The output shaft of a wing servo delivers 1.29 N m to a 10 mm horn, whose 129 N pull acts at z 15.7. Its wheel rests on a bush at z 0, with a 3 mm bore 2 mm deep. An 11-tooth pinion, module 0.3, 25 degrees, shifted by +0.3, drives it at 27:11 from 5.7 mm away, between z -0.1 and 4.7; above it on that axis turns a 7.32 mm wheel, up to z 7.3. Two 5 mm bearings lie from z 8.3 to 13.3, and the case ends at z 13.8. Horns have a 25-tooth socket, 5.05 over 4.52 mm, and an M2.5 screw. A sensor's springy post, 1.6 x 1.16 mm, enters from below up to z -0.7. Opposite the pinion a fixed stop, 2 mm wide, begins 2.4 mm from the axis, reaches z 2.1 and must end the travel at 70 degrees each way. The well is 8.9 mm wide. 5,000 a year.

Spline, waist, notch and post recess would each need a separate cut, so the blank is metal injection moulded in 16MnCr5. The wheel is then hobbed, all but the spline and its thread case-hardened, and both journals ground, to 2.99 and 4.99 mm.

The wheel has 27 teeth, is 8.52 mm across and clears the well by 0.19 mm. It is 4.4 mm thick, because its teeth carry 1,290 / 4.05 = 319 N.

The gear above the pinion would hit a straight shaft, so a waist of 3.7 mm lets it by with 0.19 mm. Torsion there is 130 MPa.

The notch for the stop takes only the lower 2.4 mm of the wheel. Even against the stop, its edge is still some 26 degrees from the line to the pinion's axis, so no working tooth is lost.

The spline's V teeth are 4.95 mm over the tips, so the bearings slip over them. The recess is 1.1 mm wide and pinches the sensor's post by 0.06 mm, which removes play.

CAD program (build123d, mm):

```python
"""Output gear. Its z 0 is the lower journal's end, at z -1.9 in the brief.
Heights named _Z, and those in STAGES, count from the brief's z -21.7."""

import math
from collections import namedtuple
from build123d import *

WIDTH = 10
BOTTOM_H, MIDDLE_H, TOP_H = 12.4, 9.1, 8
FOOT_LUG_L = 6
BASE_Z = FOOT_LUG_L
LOW_SEAM_Z = BASE_Z + BOTTOM_H
TOP_SEAM_Z = LOW_SEAM_Z + MIDDLE_H
TOP_Z = TOP_SEAM_Z + TOP_H
LEAD_IN = 0.3
Stage = namedtuple("Stage", "module pinion wheel face z backlash")
STAGES = {
    1: Stage(0.15, 10, 40, 0.8, 25.9, 0.03),
    2: Stage(0.15, 10, 43, 1, 31.7, 0.03),
    3: Stage(0.2, 10, 34, 1.8, 29.6, 0.03),
    4: Stage(0.3, 10, 23, 2.6, 26.4, 0.015),
    5: Stage(0.3, 11, 27, 4.4, 21.7, 0.015),
}
PRESSURE_ANGLE = 25
SHIFT = 0.3
DEDENDUM = 1.25
WHEEL_TOP_Z = {n: s.z + s.face for n, s in STAGES.items()}
SLIP_PLAY = 0.01
END_PLAY = 0.1
SPLINE_D = 5
SPLINE_TEETH = 25
SPLINE_H = 3.8
SPLINE_CHAMFER = 0.3
SPLINE_ROOT_D, SPLINE_LAND, SPLINE_PLAY = 4.45, 0.15, 0.05  # the bearings slip over the tips
HORN_THREAD, HORN_PITCH, HORN_MOUTH = 2.5, 0.45, 2.8
HORN_THREAD_DEPTH, HORN_DRILL_DEPTH = 4, 5.2
BEARING_BORE = 5
BEARING_W = 2.5
BEARING_TOP_Z = TOP_Z - 0.5
BEARING_Z = BEARING_TOP_Z - 2 * BEARING_W
FOOT_BORE = 3
FOOT_L = 2
FOOT_Z = STAGES[5].z - FOOT_L
SHOULDER_D = 5.7
SHOULDER_H = 0.6
WAIST_D = 3.7
WAIST_R = 0.4
KEY_W, KEY_L, KEY_R, KEY_DEPTH = 1.1, 1.7, 0.3, 1.3
STOP_ANGLE = 70
STOP_W = 2
STOP_H = 2.4
STOP_R = 0.4
NOTCH_HUB_D = 4.4
UP = (0, 0, 1)


def polar(radius, degrees):
    return radius * math.cos(math.radians(degrees)), radius * math.sin(math.radians(degrees))


def layer(sketch, z0, z1, mode=Mode.ADD):
    """Extrudes a plan between two heights."""
    extrude(sketch.moved(Location((0, 0, z0))), z1 - z0, dir=UP, mode=mode)


def disc(x, d, y=0):
    with BuildSketch(mode=Mode.PRIVATE) as plan:
        with Locations((x, y)):
            Circle(d / 2)
    return plan.sketch


def oblong(x, length, width, radius=0, y=0):
    with BuildSketch(mode=Mode.PRIVATE) as plan:
        with Locations((x, y)):
            RectangleRounded(length, width, radius) if radius else Rectangle(length, width)
    return plan.sketch


def half_section(*points):
    """Points (radius, z) for a revolve about z."""
    with BuildSketch(Plane.XZ, mode=Mode.PRIVATE) as section:
        Polygon(*points, align=None)
    return section.sketch


def seat(x, y, d, mouth, floor, lead_in):
    """Cuts a flat-bottomed bore with a chamfered mouth."""
    r, way = d / 2, math.copysign(1, floor - mouth)
    section = half_section((0, mouth), (r + lead_in, mouth), (r, mouth + way * lead_in), (r, floor), (0, floor))
    revolve(section.moved(Location((x, y, 0))), Axis((x, y, 0), UP), mode=Mode.SUBTRACT)


def wheel_d(n):
    return STAGES[n].module * (STAGES[n].wheel + 2 - 2 * SHIFT)


def toothed(module, teeth, shift, outer_d, backlash=0):
    """Involute teeth, two arcs a flank, with rounded roots; one tooth points along +x."""
    alpha, pitch_r = math.radians(PRESSURE_ANGLE), module * teeth / 2
    base, root, tip = pitch_r * math.cos(alpha), pitch_r + module * (shift - DEDENDUM), outer_d / 2
    thickness = module * (math.pi / 2 + 2 * shift * math.tan(alpha)) - backlash
    roll = lambda r: math.sqrt(max(0, (r / base) ** 2 - 1))
    half = lambda r: math.degrees(thickness / (2 * pitch_r) + math.tan(alpha) - alpha - roll(r) + math.atan(roll(r)))
    foot, step = max(base, root + 0.25 * module), 360 / teeth
    radii = [foot + share * (tip - foot) for share in (0, 0.12, 0.35, 0.65, 1)]
    with BuildSketch(mode=Mode.PRIVATE) as plan:
        with BuildLine():
            for at in (k * step for k in range(teeth)):
                rising, falling = [polar(r, at - half(r)) for r in radii], [polar(r, at + half(r)) for r in reversed(radii)]
                tooth = [*rising, polar(tip, at), *falling, polar(root, at + step / 2), polar(foot, at + step - half(foot))]
                for k in range(0, len(tooth) - 1, 2):
                    ThreePointArc(*tooth[k : k + 3])
        make_face()
    return plan.sketch


def wheel_plan(n):
    return toothed(STAGES[n].module, STAGES[n].wheel, -SHIFT, wheel_d(n), STAGES[n].backlash)


def journal(d, root, end, lead_in):
    """Half section of a shaft's chamfered end."""
    return half_section((0, root), (d / 2, root), (d / 2, end - math.copysign(lead_in, end - root)), (d / 2 - lead_in, end), (0, end))


LOWER_JOURNAL, UPPER_JOURNAL = FOOT_BORE - SLIP_PLAY, BEARING_BORE - SLIP_PLAY
OUTPUT_Z = FOOT_Z + END_PLAY
OUTPUT_L = TOP_Z + SPLINE_H - OUTPUT_Z
WHEEL_LOW, WHEEL_HIGH = STAGES[5].z - OUTPUT_Z, WHEEL_TOP_Z[5] - OUTPUT_Z
SHOULDER, SPLINE_LOW = BEARING_Z - END_PLAY - OUTPUT_Z, BEARING_TOP_Z - OUTPUT_Z


def spline_plan():
    tip, root, step = (SPLINE_D - SPLINE_PLAY) / 2, SPLINE_ROOT_D / 2, 360 / SPLINE_TEETH
    crest, foot = math.degrees(SPLINE_LAND / 2 / tip), step / 2 - math.degrees(SPLINE_LAND / 2 / root)
    with BuildSketch(mode=Mode.PRIVATE) as plan:
        Polygon(*[polar(r, k * step + a) for k in range(SPLINE_TEETH) for r, a in ((root, -foot), (tip, -crest), (tip, crest), (root, foot))], align=None)
    return plan.sketch


def notch_plan():
    """The sector of the output wheel that passes over the stop; the pinion never reaches it."""
    far = Vector(polar(WIDTH, STOP_ANGLE)) + Vector(polar(STOP_W / 2, STOP_ANGLE + 90))
    apex = (-STOP_W / 2 / math.sin(math.radians(STOP_ANGLE)), 0)
    with BuildSketch(mode=Mode.PRIVATE) as plan:
        Polygon(apex, (far.X, -far.Y), (2 * WIDTH, 0), (far.X, far.Y), align=None)
        Circle(NOTCH_HUB_D / 2, mode=Mode.SUBTRACT)
        fillet([v for v in plan.vertices() if abs(v.Y) < NOTCH_HUB_D and v.X < WIDTH], STOP_R)
    return plan.sketch


def output_blank(wheel, stock):
    """The output gear with that plan for its wheel, and with stock on its two journals. Wheel 4 runs in its waist."""
    spline_r, waist_top = (SPLINE_D - SPLINE_PLAY) / 2, SHOULDER - SHOULDER_H
    with BuildPart() as part:
        layer(wheel, WHEEL_LOW, WHEEL_HIGH)
        layer(notch_plan(), WHEEL_LOW, WHEEL_LOW + STOP_H, Mode.SUBTRACT)
        revolve(journal(LOWER_JOURNAL + 2 * stock, WHEEL_LOW, 0, LEAD_IN), Axis.Z)
        layer(disc(0, SHOULDER_D), WHEEL_HIGH, SHOULDER)
        with BuildSketch(Plane.XZ):
            with Locations((WAIST_D / 2, WHEEL_HIGH)):
                RectangleRounded(SHOULDER_D, waist_top - WHEEL_HIGH, WAIST_R, align=(Align.MIN, Align.MIN))
        revolve(axis=Axis.Z, mode=Mode.SUBTRACT)
        layer(disc(0, UPPER_JOURNAL + 2 * stock), SHOULDER, SPLINE_LOW)
        layer(spline_plan(), SPLINE_LOW, OUTPUT_L)
        edge = half_section((spline_r - SPLINE_CHAMFER, OUTPUT_L), (spline_r + 1, OUTPUT_L), (spline_r + 1, OUTPUT_L - SPLINE_CHAMFER - 1))
        revolve(edge, Axis.Z, mode=Mode.SUBTRACT)
        layer(oblong(0, KEY_L, KEY_W, KEY_R), 0, KEY_DEPTH, Mode.SUBTRACT)  # takes the potentiometer's post
    return part.part


core_r = (HORN_THREAD - HORN_PITCH) / 2
end = OUTPUT_L - HORN_DRILL_DEPTH
with BuildPart() as part:
    add(output_blank(wheel_plan(5), 0))
    seat(0, 0, HORN_THREAD, OUTPUT_L, OUTPUT_L - HORN_THREAD_DEPTH, (HORN_MOUTH - HORN_THREAD) / 2)
    revolve(half_section((0, OUTPUT_L), (core_r, OUTPUT_L), (core_r, end), (0, end - 0.6 * core_r)), Axis.Z, mode=Mode.SUBTRACT)

result = part.part
```
